- Function: carries a charging nose in and out of an outdoor robot, 100 mm each way; 100 a year.
- Datum: middle of a linear carriage's top face; y toward the dock, z up, mm.
- Carriage: four M3 threads at x ±10, y ±7.5.
- Push rod: 9 diameter, along y at z 9, from the −y side. It ends at y 5 and has a cross hole for an M4 at y 0.
- Nose: lies on top at z 18, butts on the end at y 117, and is held there by two M4 at x ±12, z 9.
- Foam gasket: its opening is 44 wide and wipes the sides as the piece slides through.
- Home switch: its lever meets the −y end at y −18, x 15 to 19, z 2.
- Loads: 150 N peak from the rod; the dock resists with 80 N at z 36.
- Live charging leads run just above. Damp, −20 to +50 °C.

It slides through a foam wiper beside live leads, so I want something slippery that insulates and takes up hardly any water. Acetal does all three and mills easily from bar.

The neighbours set the 44 × 18 mm section and the 135 mm length. A 10 mm slot, open at the rear, makes a clevis for the 9 mm rod and ends at y 8, which leaves the rod's tip free. One cheek has a 4.5 mm hole and the other an M4 thread, so a single screw is the pin and needs no nut.

The carriage screws sit in counterbores 5 mm deep; their 3 mm heads stay under the nose. They lie either side of the pin, clear of its hole. The end threads for the nose are 13 mm deep, over three diameters, because threads in acetal are weak and the clips pull on them at every undocking.

CAD program (FreeCAD, mm):

```python
"""Contact carrier."""

import math
import FreeCAD as App
import Part
from FreeCAD import Vector

SIDES = (-1, 1)
PITCH = {2: 0.4, 3: 0.5, 4: 0.7, 5: 0.8, 6: 1, 8: 1.25, 10: 1.5, 12: 1.75}
CLEAR = {2: 2.4, 3: 3.4, 4: 4.5, 5: 5.5, 6: 6.6, 10: 10.5, 12: 12.5}
COUNTERBORE = {3: (6, 3.5), 4: (8, 4.5)}
BLIND = {"hub cap": 7, "nose": 13, "lug": 10, "plate": 7, "end plate": 11, "cover": 9, "motor plate": 9, "pod": 10, "tie": 12}  # depths of blind threads


def grid(x, y):
    """The four corners of a pattern x by y about the origin."""
    return [(i * x / 2, j * y / 2) for i in SIDES for j in SIDES]


DECK_Z = 254
PLUG_Z = 276
CARRIAGE_H = 13
CARRIAGE_SCREWS = grid(20, 15)
CARRIER_W, CARRIER_H, CARRIER_FROM, CARRIER_TO = 44, 18, -18, 117  # from the carriage's middle
CLEVIS_W = 10
CLEVIS_END = 3
CARRIER_COUNTERBORE = 5
NOSE_SCREWS = [(-12, CARRIER_H / 2), (12, CARRIER_H / 2)]


def lean(degrees):
    return math.tan(math.radians(degrees))


def drill_depth(d, depth):
    """Full-diameter depth of the core hole under a blind thread."""
    return depth + 1.5 * PITCH[d] + 0.1


def tapped(d, depth):
    """A blind tapped hole down from z = 0, with the core drill's run-out."""
    core, deep = (d - PITCH[d]) / 2, drill_depth(d, depth)
    thread = Part.makeCylinder(d / 2, depth, Vector(0, 0, -depth))
    run_out = Part.makeCylinder(core, deep - depth, Vector(0, 0, -deep))
    tip = Part.makeCone(core, 0, core * lean(20), Vector(0, 0, -deep), Vector(0, 0, -1))
    return thread.multiFuse([run_out, tip]).removeSplitter()


CARRIER_PIN_Z = PLUG_Z - DECK_Z - CARRIAGE_H
CARRIER_END = App.Placement(
    Vector(0, CARRIER_TO, 0),
    App.Rotation(Vector(-1, 0, 0), Vector(0, 0, 1), Vector(0, 1, 0), "ZXY"),
)

carrier = Part.makeBox(CARRIER_W, CARRIER_TO - CARRIER_FROM, CARRIER_H, Vector(-CARRIER_W / 2, CARRIER_FROM, 0))
upright = [e for e in carrier.Edges if e.BoundBox.ZLength > CARRIER_H / 2]
carrier = carrier.makeFillet(2, upright)

# clevis slot, open at the carriage end
r = CLEVIS_W / 2
a = Vector(-r, CARRIER_FROM - 1, 0)
b = Vector(r, CARRIER_FROM - 1, 0)
c = Vector(r, CLEVIS_END, 0)
d = Vector(-r, CLEVIS_END, 0)
slot = Part.Wire([
    Part.LineSegment(a, b).toShape(),
    Part.LineSegment(b, c).toShape(),
    Part.Arc(c, Vector(0, CLEVIS_END + r, 0), d).toShape(),
    Part.LineSegment(d, a).toShape(),
])
carrier = carrier.cut(Part.Face(slot).extrude(Vector(0, 0, CARRIER_H)))

for x, y in CARRIAGE_SCREWS:
    carrier = carrier.cut(Part.makeCylinder(CLEAR[3] / 2, CARRIER_H, Vector(x, y, 0)))
    carrier = carrier.cut(Part.makeCylinder(COUNTERBORE[3][0] / 2, CARRIER_COUNTERBORE, Vector(x, y, CARRIER_H - CARRIER_COUNTERBORE)))

for s, d in ((1, CLEAR[4]), (-1, 4)):
    carrier = carrier.cut(Part.makeCylinder(d / 2, CARRIER_W, Vector(0, 0, CARRIER_PIN_Z), Vector(s, 0, 0)))

for x, y in NOSE_SCREWS:
    place = CARRIER_END * App.Placement(Vector(x, y, 0), App.Rotation())
    carrier = carrier.cut(tapped(4, BLIND["nose"]).transformed(place.toMatrix()))

result = carrier
Part.show(result)
```
